The operator runs a welding supply from this panel, which also closes one end of its case and lets the cooling air in. The case's end is 180.3 mm wide and 303 mm high over the outside, with folded, coated edges. From the middle of its width and its underside, M3 threads lie 7 mm in from the end: two in the side wall on the operator's right at heights 60 and 167, two in the floor at ±50. The panel carries a display with a 72 x 40 mm picture and fixing holes at ±44 and ±32 from its centre, four 7 mm push buttons, a 22 mm stop button, and a snap-in mains switch for a 19.2 x 12.9 mm opening. Two fans at the far end have 4,040 mm² of free area between them. The panel must be earthed. Output is 200 a year.

I make the panel a shallow pan that slips over the case's end. Four 22 mm flanges lap the case by 14 mm, hide its cut edges and take the four screws from outside. Inside, the pan is 0.8 mm larger than the case in each direction, for coats of powder and scatter in the bends.

The display sits at the top, its window centred 262 mm up, on clinched standoffs. Buttons, stop and mains switch share one row at 208 mm. Everything below is free for air: 27 slots, 40 x 4 mm, in three columns. They open about 4,230 mm², a little more than the fans' own free area, so the inlet is no tighter than they are. Four millimetres keeps fingers out.

One millimetre of DC01 is stiff enough with its flanges, and the laser cuts every opening in the same run. The corners stay open, so there is nothing to weld. The earth point is masked before powder coating.

The part in CadQuery (millimetres):

```python
"""Bezel. The front panel: display, keys, switches and the air inlet.

X runs into the case, whose end lies at x = -182; Y runs to the operator's left from the middle of the width, and Z up from the underside.
"""

import cadquery as cq

SIDES = (-1, 1)
CASE_D = 180
CASE_H = 303
SHEET = 1
SHEET_R = 1
BEZEL = 22
BEZEL_X = -190
COATS, CASE_PLAY, CASE_HOLE = 0.3, 0.8, 4  # room for four coats of powder, for those and a bend's scatter, and the holes for M3
BEZEL_SCREW_X = -175
BEZEL_SCREW_Z = (60, 167)
FLOOR_SCREW_Y = 50
STANDOFF_HOLE = {3: 4.2, 4: 7.1}
EARTH_AT = (72, 168)
LCD_Z = 262
LCD_WINDOW = (72, 40)
LCD_HOLES = (44, 32)
KEY_Y, KEY_Z, STOP_Y, ROCKER_Y = (-22, -4, 14, 32), 208, -58, 66


def folded(plane, x, a, b, depth):
    """The section of a bent sheet: its outside lies at x, with flanges of that depth at a and b."""
    e, rim = SHEET + SHEET_R, x + depth
    return (
        plane.moveTo(rim, a)
        .lineTo(x + e, a)
        .tangentArcPoint((x, a + e), relative=False)
        .lineTo(x, b - e)
        .tangentArcPoint((x + e, b), relative=False)
        .lineTo(rim, b)
        .lineTo(rim, b - SHEET)
        .lineTo(x + e, b - SHEET)
        .tangentArcPoint((x + SHEET, b - e), relative=False)
        .lineTo(x + SHEET, a + e)
        .tangentArcPoint((x + e, a + SHEET), relative=False)
        .lineTo(rim, a + SHEET)
        .close()
    )


def pan(x, y0, y1, z0, z1, depth):
    """A panel whose outside lies at x, with four flanges of that depth along X and open corners."""
    e = SHEET + SHEET_R
    across = folded(cq.Workplane("XY", origin=(0, 0, z0 + e)), x, y0, y1, depth).extrude(z1 - z0 - 2 * e)
    upright = folded(cq.Workplane("XZ", origin=(0, y0 + e, 0)), x, z0, z1, depth).extrude(-(y1 - y0 - 2 * e))
    return across.union(upright)


Y0, Z0 = -CASE_D / 2 - SHEET, -SHEET
front = cq.Workplane("YZ", origin=(BEZEL_X, 0, 0))

p = pan(BEZEL_X, Y0, CASE_D / 2 + COATS + SHEET + CASE_PLAY, Z0, CASE_H + SHEET + CASE_PLAY, BEZEL)

window = front.moveTo(0, LCD_Z).rect(*LCD_WINDOW).extrude(SHEET).edges("|X").fillet(1)
p = p.cut(window)

p = (
    p.copyWorkplane(front)
    .pushPoints([(ROCKER_Y, KEY_Z)])
    .rect(19.2, 12.9)
    .cutBlind(SHEET)
    .pushPoints([(a * LCD_HOLES[0], LCD_Z + b * LCD_HOLES[1]) for a in SIDES for b in SIDES])
    .circle(STANDOFF_HOLE[3] / 2)
    .cutBlind(SHEET)
    .pushPoints([(y, KEY_Z) for y in KEY_Y])
    .circle(7.2 / 2)
    .cutBlind(SHEET)
    .pushPoints([(STOP_Y, KEY_Z)])
    .circle(22.3 / 2)
    .cutBlind(SHEET)
    .pushPoints([EARTH_AT])
    .circle(4 / 2)
    .cutBlind(SHEET)
)

# the air inlet
p = (
    p.copyWorkplane(cq.Workplane("YZ", origin=(BEZEL_X, 0, 100)))
    .rarray(48, 12, 3, 9)
    .slot2D(40, 4)
    .cutBlind(SHEET)
)

# the screws to the lid and to the chassis
p = (
    p.copyWorkplane(cq.Workplane("XZ", origin=(0, Y0, 0)))
    .pushPoints([(BEZEL_SCREW_X, z) for z in BEZEL_SCREW_Z])
    .circle(CASE_HOLE / 2)
    .cutBlind(-SHEET)
    .copyWorkplane(cq.Workplane("XY", origin=(0, 0, Z0)))
    .pushPoints([(BEZEL_SCREW_X, s * FLOOR_SCREW_Y) for s in SIDES])
    .circle(CASE_HOLE / 2)
    .cutBlind(SHEET)
)

result = p
```
